A drone's battery, up to 260 g and pressing with 26 N at full lift, is strapped onto a smooth top plate and must neither slide nor chafe on it. With x to the craft's left and y aft from its middle, the plate runs from y −37.3 to 80.7 and is at least 27 mm wide ahead of y 78; the pad on it must leave free six flush screws with 6 mm heads at (±13, ±24.7) and (±12, 76.8), a cable slot at x 2.4 to 6.3, y 51.5 to 58.5, a camera mount that reaches back to y −33 in the middle and to y −29.8 beyond x ±10, and a field for a separate red pad, a spear 3 mm wide at y −7.5 and 9.3 mm at y 11, with its point at y 17. Production takes 1,500 a year.

Grip and softness under a strapped load point to rubber, and a flat shape points to die cutting. The pad is 1.5 mm chloroprene with adhesive on its back, so it needs no fasteners.

It is 99 mm long, from y −30.5 to 68.6, to support the battery over most of its length. It is widest, 22.8 mm, at y 13, between the screw pairs, and narrows beside them. Every screw can then be reached without peeling the pad off.

A notch on the left follows the cable slot. A window from y −19 to 35 leaves the field for the red pad, with a margin round it. Corners are rounded, since a bent steel rule cannot cut them sharp. The notch has no step at its front end, where the edge would jog 0.9 mm through corners of 0.3 and 0.5 mm radius: the usual rule is itself 0.7 mm thick, and cannot be bent so tightly. Instead the edge runs straight from (3.8, 38.7) to (2.3, 51.3), and turns there by only 7°, with a radius of 10 mm.

CAD program (build123d, mm):

```python
"""Battery pad."""

import math
from build123d import *

PAD_T = 1.5
PAD_HALF = [(1.6, -30.5, 1), (5.3, -18, 5), (7.3, -6, 10), (8, 0, 10), (11.4, 13, 2), (11.3, 17, 0.6), (7, 17.3, 0.6), (5.2, 29, 2), (7.2, 36, 1),
            (6.8, 38.5, 0.6), (3.8, 38.7, 0.6), (3.1, 52.5, 2), (9.6, 64.5, 1), (9.3, 69.5, 0.8), (0, 61, 3)]
PAD_NOTCH = [(2.3, 51.3, 10), (2.3, 58.7, 0.8), (6.5, 58.7, 0.8)]  # round the lead slot, on +x only; without a step in front, which the steel rule could not follow
PAD_WINDOW_HALF = [(1.1, -19, 0.8), (3.3, -8, 10), (4.2, 0, 10), (7, 13, 0.8), (3.2, 18, 3), (1.6, 25, 5), (1.6, 29.5, 2), (2.6, 33, 0.6), (0, 35, 0.8)]


def outline(corners):
    """A face through corners (a, b) or (a, b, radius), with an arc wherever a radius is given."""
    points = [Vector(*c[:2]) for c in corners]
    if sum(p.cross(q).Z for p, q in zip(points, points[1:] + points[:1])) < 0:
        return outline(corners[::-1])
    ends, edges = [], []
    for before, at, after, corner in zip(points[-1:] + points, points, points[1:] + points[:1], corners):
        if len(corner) == 2:
            ends.append((at, None, at))
            continue
        back, on = (before - at).normalized(), (after - at).normalized()
        half, r = math.radians(back.get_angle(on)) / 2, corner[2]
        ends.append((at + back * r / math.tan(half), at + (back + on).normalized() * (r / math.sin(half) - r), at + on * r / math.tan(half)))
    for (start, middle, end), following in zip(ends, ends[1:] + ends[:1]):
        if middle is not None:
            edges.append(Edge.make_three_point_arc(start, middle, end))
        edges.append(Edge.make_line(end, following[0]))
    return Face(Wire(edges))


def both_sides(half):
    """Corners of an outline that is symmetric about x = 0."""
    return half + [(-c[0], *c[1:]) for c in half[::-1] if c[0]]


PAD = PAD_HALF[:-4] + PAD_NOTCH + both_sides(PAD_HALF)[len(PAD_HALF) - 3:]

with BuildPart() as part:
    with BuildSketch():
        add(outline(PAD))
        add(outline(both_sides(PAD_WINDOW_HALF)), mode=Mode.SUBTRACT)
    extrude(amount=PAD_T)

result = part.part
```
